Inside a field robot's axle two plates, each 6 mm thick, hold the two bearings of a differential. Three identical distance pieces must keep the plates 48 mm apart, face to face, and the bearings in line. Design that distance piece.

Both plates have 8 mm holes for it, on the same three centres, 36 to 42 mm from the axle's line. Outside each plate there is room for an M5 screw head and a washer of 15 mm. Between the plates a piece may be up to 14 mm thick before it comes near the gears.

The wheels' drive twists one plate against the other with up to 5.4 N m. The differential has only 0.2 mm of end float, so the distance must be the same at all three places. Each robot has two such axles, and two robots are built a year: twelve pieces.

Screws alone would leave the bearings' alignment to the play in their holes, so each end has a spigot of 7.97 mm that fits the plate's 8 mm hole. The spigots are 5.5 mm long, 0.5 mm less than the plate is thick. The washer therefore clamps the plate against the shoulder and never lands on the spigot.

Between the shoulders the body is 12 mm thick and 48 mm long. It is turned from aluminium 6061, because that length decides whether the differential keeps its 0.2 mm of float. An M5 thread runs 14 mm deep into each end.

The drive's 5.4 N m puts about 5400 / (3 x 38) = 47 N across each stay, which bends its ends with 1.1 N m. Even if the hollow spigot took all of that, it would see 27 MPa. In fact the clamped shoulder carries most of it.

The part in FreeCAD (millimetres):

```python
"""Stay."""

import FreeCAD as App
import Part
from FreeCAD import Vector

LEAD = 0.4  # lead-in of bores and shaft ends
PLATE = 6
END_Y = 90
BULKHEAD_Y = 30
STAY_D = 12
STAY_SPIGOT = (8, 5.5)

length, r, spigot = END_Y - 2 * PLATE - BULKHEAD_Y, (STAY_SPIGOT[0] - 0.03) / 2, STAY_SPIGOT[1]

profile = Part.makePolygon([
    Vector(0, 0, -spigot),
    Vector(r - LEAD, 0, -spigot),
    Vector(r, 0, -spigot + LEAD),
    Vector(r, 0, 0),
    Vector(STAY_D / 2, 0, 0),
    Vector(STAY_D / 2, 0, length),
    Vector(r, 0, length),
    Vector(r, 0, length + spigot - LEAD),
    Vector(r - LEAD, 0, length + spigot),
    Vector(0, 0, length + spigot),
    Vector(0, 0, -spigot),
])
stay = Part.Face(profile).revolve(Vector(0, 0, 0), Vector(0, 0, 1), 360)

hole_d, hole_depth = 5, 14
for z in (-spigot, length + spigot - hole_depth):
    stay = stay.cut(Part.makeCylinder(hole_d / 2, hole_depth, Vector(0, 0, z)))

result = stay
Part.show(result)
```
